The belly of the pool cleaner has an opening under its gear case. Your part closes that opening and stops the sprung gear case from dropping too far when the machine is lifted.

Coordinates: x from the centre line (left is negative), y rearward from the machine's middle, z up from the floor. The belly is flat at z 9. The opening runs from x -103.5 to -93.5 and from y 68 to 112, where it joins the opening of a ground wheel whose tread begins at y 117. The roller's opening ends at x -86.

The gear case, x -102.5 to -94, must come to rest with its underside at z 10.75 near y 109. It presses with up to 5 N. The hull offers one 1.8 mm pilot hole for a 2.2 mm screw at x -91, y 92. Keep everything at least 5 mm above the floor. It scrapes over sand now and then. 150,000 a year.

A flat plate on the belly does both jobs if it carries a stop. I mould it in ABS, 17.5 × 54 mm and 2.5 mm thick, so its underside is 6.5 mm above the floor. It ends at y 111, 6 mm short of the ground wheel's tread, and stays 2 mm clear of the roller's opening.

The stop is a rib, 7.5 × 3.5 mm, that rises 1.75 mm into the hull's opening to z 10.75. Standing in the opening, it also limits how far the cover can turn about its single screw.

The gear case pries on that screw. It presses on the rib's middle, x -98.75, and the plate tips about its inner edge, x -88, only 3 mm beyond the screw. So 5 N gives 5 × 10.75 / 3 = 18 N at the screw, which is still little.

The head sits in a recess 1.3 mm deep, with 1.2 mm of plastic left above it. It still stands about 0.5 mm proud, 6 mm above the floor. The outer edge is bevelled, and the bevel widens toward the roller.

The part in CadQuery (millimetres):

```python
"""Drive cover."""

from math import cos, radians, sin, sqrt
import cadquery as cq

WALL = 2.5
DRAFT = 0.7
TINY = (2.2, 1.8, 2.5, 4.8)
CLEAR = 2
BOSS = 3
BELLY = 9
ROLLER_Y = 48
ROLLER_Z = 24
MODULE = 1
TEETH = (18, 40, 40, 15)
IDLER_Z = 35.5
CENTRES = [MODULE * (a + b) / 2 for a, b in zip(TEETH, TEETH[1:])]
IDLER_Y = ROLLER_Y + sqrt(CENTRES[0] ** 2 - (IDLER_Z - ROLLER_Z) ** 2)
CASE_X = -102.5
CASE_H = 7
CASE_ROOM = 2
COVER_X = CASE_X + CASE_H
SWING = (-1.5, 3.5)
IDLER_TOP = MODULE * (TEETH[2] / 2 + 1) + CASE_ROOM  # radius of the case round an idler
STOP_Z = (ROLLER_Z + (IDLER_Y + CENTRES[1] - ROLLER_Y) * sin(radians(SWING[0]))
          + (IDLER_Z - ROLLER_Z) * cos(radians(SWING[0])) - IDLER_TOP)
DRIVE_COVER, DRIVE_SCREW = (-105.5, -88, 57, 114), (-91, 92)


def block(x0, x1, y0, y1, z0, z1, r, draft=DRAFT):
    """A rib or pocket with round corners: of the given size at z0, and narrower toward z1."""
    plan = cq.Sketch().rect(abs(x1 - x0), abs(y1 - y0)).vertices().fillet(r)
    return (
        cq.Workplane("XY", origin=((x0 + x1) / 2, (y0 + y1) / 2, z0))
        .placeSketch(plan)
        .extrude(z1 - z0, taper=draft)
    )


x0, x1, y0, y1 = DRIVE_COVER
low = BELLY - WALL

cover = block(x0, x1, y0, y1 - 3, BELLY, low, 1.5, 2)

bevel = (
    cq.Workplane("XZ", origin=(0, y1, 0))
    .polyline([(x0 - 1, BELLY - 0.2), (x0 + 4, low - 0.5), (x0 - 1, low - 0.5)])
    .close()
    .extrude(y1 - y0 + 1)
)
cover = cover.cut(bevel)

# the bevel widens toward the roller
sections = [
    cq.Wire.makePolygon(
        [cq.Vector(x0 - 1, y, BELLY - 0.3), cq.Vector(x0 + w, y, low - 0.5), cq.Vector(x0 - 1, y, low - 0.5)],
        close=True,
    )
    for y, w in ((y0 - 1, 7.5), (y0 + 16, 3.8))
]
cover = cover.cut(cq.Workplane(obj=cq.Solid.makeLoft(sections, True)))

# the gear case's lower stop
cover = cover.union(block(x0 + 3, COVER_X + 0.5, y1 - 7, y1 - 3.5, BELLY, STOP_Z, 0.5))

screw = cq.Workplane("XY", origin=(*DRIVE_SCREW, low))
cover = cover.cut(screw.circle((TINY[BOSS] - 0.2) / 2).extrude(1.3))
cover = cover.cut(screw.circle(TINY[CLEAR] / 2).extrude(WALL))

result = cover
```
